Below a cart's deck, a caster screws into a level steel sole, 30 mm wide and 12 mm thick, that reaches 76 mm ahead of an upright 30 mm square leg. The sole is mild steel with a yield strength of 235 MPa and needs bracing to the leg. The caster's M12 stem comes up through the sole 27 mm ahead of the leg's front face and stands 8 mm proud. When the wheel strikes a sill, it brings 1.1 kN upward, 62 mm ahead of that face, and 1.5 kN along the floor, 86 mm below the sole's middle. 1,200 braces a year are wanted, two for each cart.

Alone, the sole would bend at the leg by 1.1 kN × 62 mm + 1.5 kN × 86 mm = 197 N m. On a section of 30 × 12 mm that is 274 MPa, more than it stands. A brace that ties its toe to the leg is therefore essential.

I make it a hollow wedge from one piece of 30 × 60 × 2 mm tube in S355. It lies at 48.5°, from the sole's toe to a point 86 mm up the leg. Two saw cuts, one level and one upright, fit it to sole and leg. The corner between them lies 57 mm from the sloping face, so tube 60 mm deep fills the whole wedge, and the cuts leave nothing of its lower wall. Tube 55 mm deep would nearly fill it too, but 30 × 55 mm is not a usual stock size, and 1,200 short pieces a year don't justify a special one; 30 × 60 × 2 mm is stocked.

The level cut leaves the tube open below, which gives the stem's end its room. The width of 30 mm matches leg and sole, so all three can be welded along flush sides.

CAD program (FreeCAD, mm):

```python
"""Leg foot: the brace, drawn with its tube lying along x. The toe is at x = 0, and the sloping face is on top, at z = 30."""

import FreeCAD as App
import Part
from FreeCAD import Vector
from math import atan2, degrees, hypot, radians, tan

foot_size = (76, 86)
foot_tube = (30, 60, 2)  # a stock size; the two cuts take its lower wall away


def corner_r(section):
    return section[2] + 1


def rounded_bar(w, h, r, start, end):
    """Solid bar along x, with its long edges rounded."""
    bar = Part.makeBox(end - start, w, h, Vector(start, -w / 2, -h / 2))
    return bar.makeFillet(r, [e for e in bar.Edges if e.BoundBox.XLength > 1])


def tube(section, start, end):
    """Rectangular tube along x."""
    w, h, t = section
    outer = rounded_bar(w, h, corner_r(section), start, end)
    inner = rounded_bar(w - 2 * t, h - 2 * t, corner_r(section) - t, start - 1, end + 1)
    return outer.cut(inner)


def mitre(shape, x, angle, keep):
    """A saw cut through the axis at x, leaning toward +x with height; keep is -1 or 1, the side that stays."""
    size = 400
    waste = Part.makeBox(size, size, size, Vector(0, -size / 2, -size / 2))
    direction = Vector(1, 0, -tan(radians(angle))) * -keep
    waste.Placement = App.Placement(Vector(x, 0, 0), App.Rotation(Vector(1, 0, 0), direction))
    return shape.cut(waste)


foot_slope, foot_l = degrees(atan2(foot_size[1], foot_size[0])), hypot(*foot_size)


def make_leg_foot():
    part = tube(foot_tube, -10, foot_l + 10)  # spare length at both ends for the saw
    part = mitre(part, foot_tube[1] / 2 / tan(radians(foot_slope)), foot_slope - 90, 1)
    part = mitre(part, foot_l - foot_tube[1] / 2 * tan(radians(foot_slope)), foot_slope, -1)
    return part


result = make_leg_foot()
Part.show(result)
```
